Inside each track of a cleaning robot, two chambers each link a suction hose to a sliding shoe on the belt. Four a robot, 800 a year; outdoors, 10 kPa vacuum. Datum: the side wall's outer face and the hose axis, square to it. The wall has M4 threads 35 mm either side, 9 mm below the axis, and a vacuum sensor's 5 mm port on the axis, to be sealed by a 6 x 1.5 O-ring. The hose, 18.5 mm bore, is pushed on from outboard, beyond the belt, which ends 45 mm out. The shoe's top lies 23.4 mm below the axis, centred 25 mm out; it rises 2 and drops 2.5 mm. It brings a bellows neck for a 15 mm bore, 7 mm long, and two 6 mm posts, 20 mm high, 23 mm either side. A 9 mm washer, screwed on top of each post above the chamber, stops the drop and keeps the shoe captive. Round each post a spring, 7.8 mm across, needs 13.3 mm of height above the shoe. Free room: 23 mm above the axis, 47 mm either side.

Duct, guides, spring seats, hose spigot and sensor port all meet here. At 800 a year a mould pays for having them in one piece, in ASA, which stands sun.

The body seats on the wall and reaches 44.5 mm out, with a 20 mm spigot beyond. The spigot is 19.35 mm across at its root, so the hose grips by stretching. The sole lies 18.1 mm below the axis and leaves the shoe 5.3 mm. A 15 mm duct rises from it into the air way. Beside it are two post guides with about 0.2 mm of play all round, and spring seats 8 mm deep.

The mould parts at the wall seat. One slide forms the sole and everything that opens in it. Walls are about 2.5 mm with 0.6 degrees of draft, and the back is cored out between them. The M4 screws sit deep in wells, on 3 mm of plastic. A 2 mm orifice leads to the sensor, with the O-ring's seat round its mouth.

The part in CadQuery (millimetres):

```python
"""Suction chamber. Seats on the side plate at z = 0, about the hose's axis."""

import math
import cadquery as cq

CLEAR = {3: 3.4, 4: 4.5, 5: 5.5, 8: 8.2}  # clearance holes
LEAD_IN = 0.5  # chamfer on the spigot's end
SIDE_X = 143
AXLE_Z = 32
BELT_X = 148
BELT_W = 40
TOOTH_PITCH = 10
PULLEY_TEETH = 18
CORD = 0.92
PITCH_R = TOOTH_PITCH * PULLEY_TEETH / (2 * math.pi)
LAND_R = round(PITCH_R - CORD, 2)  # over it lie the belt's 2 mm back and 2.3 mm of facing
LANE_AT = BELT_X + BELT_W / 2 - SIDE_X
HOSE_LOW = 34
HOSE_D = 25
RUNNER = (96, 38, 6.35)
RUNNER_Z = AXLE_Z - LAND_R  # it lies on the belt's lane
RUNNER_SCREW = 23
RUNNER_GAP = 5.3
RUNNER_SPRING, SPRING_SEAT = dict(wire=0.6, outer=7.8, active_coils=7, free_length=23.7, fitted_length=13.3), 8.2  # two press each runner on the belt, with 4.5 N each
RUNNER_POST, POST_PLAY = (6, 20), 0.2  # two posts slide in the chamber and take the belt's drag; washers on top keep the runner captive
TAPPING = (5, 2)
TAPPING_SEAT = (9, 1.15)
CHAMBER_R, CHAMBER_LONG, CHAMBER_FOOT, LUG_D, LUG_Y, LUG_Z, SPIGOT = 18, 44.5, 58, 16, 35, 25, 20
PIPE_D = 19.05
SIDES = (1, -1)  # along x, either side of the hose's axis


def tan(degrees):
    return math.tan(math.radians(degrees))


def paired(x, ys):
    """Points on both sides of the middle."""
    return [(s * x, y) for y in ys for s in SIDES]


RUNNER_TOP = RUNNER_Z + RUNNER[2]
SHOE_Z = RUNNER_TOP + RUNNER_GAP
LUG_SEAT, AIR_BORE, POST_HOLE = 3, 15, RUNNER_POST[0] + 2 * POST_PLAY
MOULD_DRAFT, MOULD_WALL, WING_H, DUCT = 0.6, 2.5, 12.5, 15
CHAMBER_SOLE, CHAMBER_EAVES, DUCT_ROOF = SHOE_Z - HOSE_LOW, CHAMBER_LONG - 5, LANE_AT + DUCT / 2 + MOULD_WALL
LUGS = paired(LUG_Y, [LUG_Z - HOSE_LOW])


def drafted(r, z0, z1):
    """A round whose radius is r at z0, and shrinks toward z1."""
    return (
        cq.Workplane("XZ")
        .polyline([(0, z0), (r, z0), (r - abs(z1 - z0) * tan(MOULD_DRAFT), z1), (0, z1)])
        .close()
        .revolve(360, (0, 0), (0, 1))
    )


def chamber_outside():
    lean = CHAMBER_EAVES * tan(MOULD_DRAFT)
    wings = (  # the sole stays square to the seat
        cq.Workplane("XY")
        .moveTo(0, CHAMBER_SOLE + WING_H / 2)
        .rect(CHAMBER_FOOT, WING_H)
        .workplane(offset=CHAMBER_EAVES)
        .moveTo(0, CHAMBER_SOLE + (WING_H - lean) / 2)
        .rect(CHAMBER_FOOT - 2 * lean, WING_H - lean)
        .loft(ruled=True)
    )
    barrel = (
        cq.Workplane("XZ")
        .polyline([(0, 0), (CHAMBER_R, 0), (CHAMBER_R - lean, CHAMBER_EAVES), (HOSE_D / 2 + 1, CHAMBER_LONG), (0, CHAMBER_LONG)])
        .close()
        .revolve(360, (0, 0), (0, 1))
    )
    height = CHAMBER_LONG - DUCT_ROOF
    spread = 2 * height * tan(MOULD_DRAFT)
    middle = -AIR_BORE / 2 - MOULD_WALL - CHAMBER_R / 2
    thinning = (  # thins the roof of the duct
        cq.Workplane("XY", origin=(0, 0, DUCT_ROOF))
        .moveTo(0, middle)
        .rect(DUCT, CHAMBER_R)
        .workplane(offset=height)
        .moveTo(0, middle)
        .rect(DUCT + spread, CHAMBER_R + spread)
        .loft(ruled=True)
    )
    body = wings.union(barrel).cut(thinning)
    for x, y in LUGS:
        body = body.union(drafted(LUG_D / 2, 0, CHAMBER_LONG - 1).translate((x, y, 0)))
    spigot = drafted(PIPE_D / 2 + 0.15, CHAMBER_LONG, CHAMBER_LONG + SPIGOT)  # the hose is stretched over it
    return body.union(spigot.faces(">Z").edges().chamfer(LEAD_IN))


def chamber_hollow():
    """Cored out from the seat, round the air way, the duct, the posts' guides and the tapping."""
    wall, roof, under = MOULD_WALL, CHAMBER_LONG - MOULD_WALL, LANE_AT - AIR_BORE / 2 - MOULD_WALL
    inner = CHAMBER_R - wall
    hollow = (
        cq.Workplane("XZ")
        .polyline([(0, 0), (inner, 0), (inner - CHAMBER_EAVES * tan(MOULD_DRAFT), CHAMBER_EAVES - 1), (HOSE_D / 2, roof), (0, roof)])
        .close()
        .revolve(360, (0, 0), (0, 1))
    )
    wing = cq.Sketch().rect(2 * LUG_Y - LUG_D, WING_H - 2 * wall).vertices().fillet(1.5)
    hollow = hollow.union(
        cq.Workplane("XY", origin=(0, CHAMBER_SOLE + WING_H / 2, 0))
        .placeSketch(wing)
        .extrude(CHAMBER_EAVES - wall, taper=MOULD_DRAFT)
    )
    hollow = hollow.cut(drafted(AIR_BORE / 2 + wall, roof, under))
    for x, bore, y in ((0, DUCT - 0.5, -2), *[(s * RUNNER_SCREW, SPRING_SEAT - 1, 0) for s in SIDES]):  # bosses, round toward the seat
        r, top = bore / 2 + wall, bore / 2 + wall + (roof - LANE_AT) * tan(MOULD_DRAFT)
        boss = (
            cq.Workplane("XZ", origin=(x, y, LANE_AT))
            .moveTo(-r, 0)
            .threePointArc((0, -r), (r, 0))
            .lineTo(top, roof - LANE_AT)
            .lineTo(-top, roof - LANE_AT)
            .close()
            .extrude(CHAMBER_R + 5)
        )
        hollow = hollow.cut(boss)
    return (
        hollow.cut(drafted(TAPPING[0] / 2 + wall + 0.8, under, 0))
        .union(drafted(TAPPING_SEAT[0] / 2, 0, TAPPING_SEAT[1]))
        .union(drafted(TAPPING[0] / 2, 0, under))
        .union(drafted(TAPPING[1] / 2, under, under + wall))
    )


def chamber_ducts():
    """What opens in the sole: the duct to the air way, the posts' guides with the springs' seats, and the pockets that thin their bosses."""

    def from_sole(r, depth, x=0):
        return drafted(r, 0, depth).rotate((0, 0, 0), (1, 0, 0), -90).translate((x, CHAMBER_SOLE, LANE_AT))

    pockets = (
        cq.Sketch()
        .push([(SPRING_SEAT + 1.2, s * RUNNER_SCREW) for s in SIDES])
        .rect(POST_HOLE - 0.5, POST_HOLE)
        .reset()
        .vertices()
        .fillet(1.5)
    )
    ducts = (
        cq.Workplane("ZX", origin=(0, CHAMBER_SOLE, LANE_AT))
        .placeSketch(pockets)
        .extrude(WING_H - MOULD_WALL - 0.5, taper=MOULD_DRAFT)
        .union(from_sole(DUCT / 2, -CHAMBER_SOLE - 3))
    )
    for s in SIDES:
        ducts = ducts.union(from_sole(POST_HOLE / 2 + 0.1, WING_H, s * RUNNER_SCREW))
        ducts = ducts.union(from_sole(SPRING_SEAT / 2 + 0.1, RUNNER_SPRING["fitted_length"] - RUNNER_GAP, s * RUNNER_SCREW))
    return ducts


def chamber_bores():
    bores = drafted(AIR_BORE / 2, CHAMBER_LONG + SPIGOT, LANE_AT - AIR_BORE / 2)  # air way
    for x, y in LUGS:  # screw wells
        bores = bores.union(drafted(LUG_D / 2 - MOULD_WALL, CHAMBER_LONG - 1, LUG_SEAT).translate((x, y, 0)))
    return bores.union(cq.Workplane("XY").pushPoints(LUGS).circle(CLEAR[4] / 2).extrude(LUG_SEAT))


chamber = chamber_outside().cut(chamber_hollow()).cut(chamber_ducts()).cut(chamber_bores())

result = chamber
```
